- Carries one level's gas valves and flow controllers, 7.3 kg at most. Four levels, 48 panels a year; one level fills six columns, the others three or four.
- Datum: front face, x right, z up. Columns: x = −100, −50, 0, 55, 110, 165.
- Within a column: valve on M4 at (−15, −109), (15, −159); tube 6.35 passes back at z −226. Controller (none at −50) on M4 from behind at (−9, −3.5), (9, −72.5), from the front at (−13.5, −83).
- Board holder: 4.7 mm pegs at x 300, z −10 and −130. Pilot block: cut-out 90 × 30 at (300, −200).
- Stands on a stainless shelf at z −249. A slot for hoses and cables runs under its right corner: x 340 to 390, from 35 in front of the face to 21 behind.
- Risers of 12.7 mm stand 50 behind the face at x −50 to 165; hoses climb behind x 365.
- Two hose clips at z 102: x 12, 20 back; x 27, 72 back. Their hoses vent through 6 mm holes in the face at (210, −35) and (225, −35).
- Exhaust behind must sweep joints at z 24 to 96.

All four panels get the full hole pattern. Three versions would match the levels more closely, but one part serves any of them.

The panel is 2 mm stainless steel 304, cut by laser, folded and tapped. The valves, and one ear of each controller, screw straight into 17 M4 threads in the sheet. The tubes pass through 10 mm holes, with 1.8 mm of room all round.

Both sides are folded back 30 mm. With the face they form a U-shaped foot, which is welded to the shelf and resists the weight hanging in front. On the right, the shelf's slot leaves only the rear 9 mm of the fold to weld. Even alone they would hold: 72 N hanging 60 mm in front pull there with 170 N, which is 19 MPa in a 1 mm weld.

Behind the joints are 28 holes of 14 mm. The exhaust draws air through them, so a leak of hydrogen there is carried off where it starts. Each valve's own joints, at z −100 and about −170, have no holes behind them: a leak there first has to rise past the controller.

The top is folded back as a ledge for the hose clips. It is 38 mm deep and ends 5.6 mm before the risers. The rear clip stands on a 30 mm tongue that passes between two of them. The ledge stops at x 336, so the hoses can climb past it.

The part in CadQuery (millimetres):

```python
"""Gas panel."""

import cadquery as cq


def about(middle, size):
    return (middle - size / 2, middle + size / 2)


def span(start, size):
    return tuple(sorted((start, start + size)))


def grid(us, vs):
    return [(u, v) for u in us for v in vs]


def spread(count, pitch, middle=0):
    return [middle + (k - (count - 1) / 2) * pitch for k in range(count)]


SHEET = 2
SUPPORT_HOLE = 4.8
CLEARANCE = {3: 3.4, 4: 4.5, 5: 5.5, 6: 6.6, 8: 9, 10: 11}
TRAY_Z = -214
STICKS = (-2900, 265, 35)
STICK_X = {"nitrogen": 0, "hydrogen": 55, "oxygen": 110, "carrier": 165, "spare": -100, "purge": -50}
MFC_L = 76
MFC_SPOTS = [(-9, 34.5), (9, -34.5)]  # MFC foot: two M4 on a diagonal
MFC_SLOTS = grid(spread(2, 27), spread(2, MFC_L + 14, -MFC_L / 2))  # in the foot's ears
VALVE_Z = -134
VALVE_SPOTS = [(-15, 25), (15, -25)]
INLET_Z = -226
GAS_PANEL_X, GAS_PANEL_Z, GAS_LEDGE = (-150, 380), (TRAY_Z - STICKS[2], 102), (480, 38)
VENT_SPOTS = ((-64, 20), (-49, 72))
VENT_HUB = 18
VENT_WAYS = grid((210, 225), [-35])
VENT_END = 66
VENT_CLIPS, VENT_TONGUE = [(u + VENT_HUB + VENT_END - 8, v) for u, v in VENT_SPOTS], (30, 84)  # the rear clip stands on a tongue between two risers
GAS_BOARD_AT = (300, -70)
HOLDER_PEGS = grid([0], spread(2, 120))
PILOT_CUT = (90, 30)
PILOT_AT = (300, -200)


def block(x, y, z):
    size = [max(r) - min(r) for r in (x, y, z)]
    return cq.Workplane("XY", origin=(min(x), min(y), min(z))).box(*size, centered=False)


def make_gas_panel():
    """Carries the sticks; the cabinet's exhaust sweeps the fittings through its holes. Its top is folded back as a ledge.
    Drawn lying flat: y is the brief's z, and z points out of the front face, which lies at z = 0."""
    (left, right), (foot, top), (ledge_l, ledge_d) = GAS_PANEL_X, GAS_PANEL_Z, GAS_LEDGE
    groups = spread(7, 52.5, 55)

    # the panel, its two sides folded back
    panel_y = (foot, top - 3 * SHEET)
    panel = (
        block((left, right), panel_y, (-30, 0)).edges("|Y and >Z").fillet(2 * SHEET)
        .cut(block((left + SHEET, right - SHEET), panel_y, (-30, -SHEET)).edges("|Y and >Z").fillet(SHEET))
    )

    # the ledge and its tongue
    ledge_x = span(left + 3 * SHEET, ledge_l)
    ledge = (
        block(ledge_x, (0, top), (-ledge_d, 0)).edges(">Y and >Z").fillet(2 * SHEET)
        .cut(block(ledge_x, (0, top - SHEET), (-ledge_d, -SHEET)).edges(">Y and >Z").fillet(SHEET))
    )
    tongue = block(about(VENT_CLIPS[1][0], VENT_TONGUE[0]), span(top, -SHEET), (-VENT_TONGUE[1], -ledge_d))
    panel = panel.union(ledge).union(tongue)

    panel = (
        panel.copyWorkplane(cq.Workplane("XZ", origin=(0, top, 0)))
        .pushPoints([(u, -v) for u, v in VENT_CLIPS])
        .circle(SUPPORT_HOLE / 2)
        .cutBlind(SHEET)
    )

    holes = [
        (14, grid([u for middle in groups for u in spread(2, 17, middle)], (51, 71))),
        (12, grid(spread(2, 15, STICK_X["purge"]), [-5])),
        (6, [(middle - 14, 38) for middle in groups[2:]] + [(groups[0] + 14, 84), *VENT_WAYS]),
        (10, grid(STICK_X.values(), [INLET_Z])),
        (CLEARANCE[4], [(x + u, v - MFC_L / 2) for gas, x in STICK_X.items() if gas != "purge" for u, v in MFC_SPOTS]),
        (4, [(x + u, VALVE_Z + v) for x in STICK_X.values() for u, v in VALVE_SPOTS]),  # M4
        (4, [(x + u, v) for gas, x in STICK_X.items() if gas != "purge" for u, v in MFC_SLOTS[:1]]),  # M4
        (SUPPORT_HOLE, [(GAS_BOARD_AT[0] + u, GAS_BOARD_AT[1] + v) for u, v in HOLDER_PEGS]),
    ]
    for d, spots in holes:
        panel = panel.copyWorkplane(cq.Workplane("XY")).pushPoints(spots).circle(d / 2).cutBlind(-SHEET)

    return panel.copyWorkplane(cq.Workplane("XY")).center(*PILOT_AT).rect(*PILOT_CUT).cutBlind(-SHEET)


result = make_gas_panel()
```
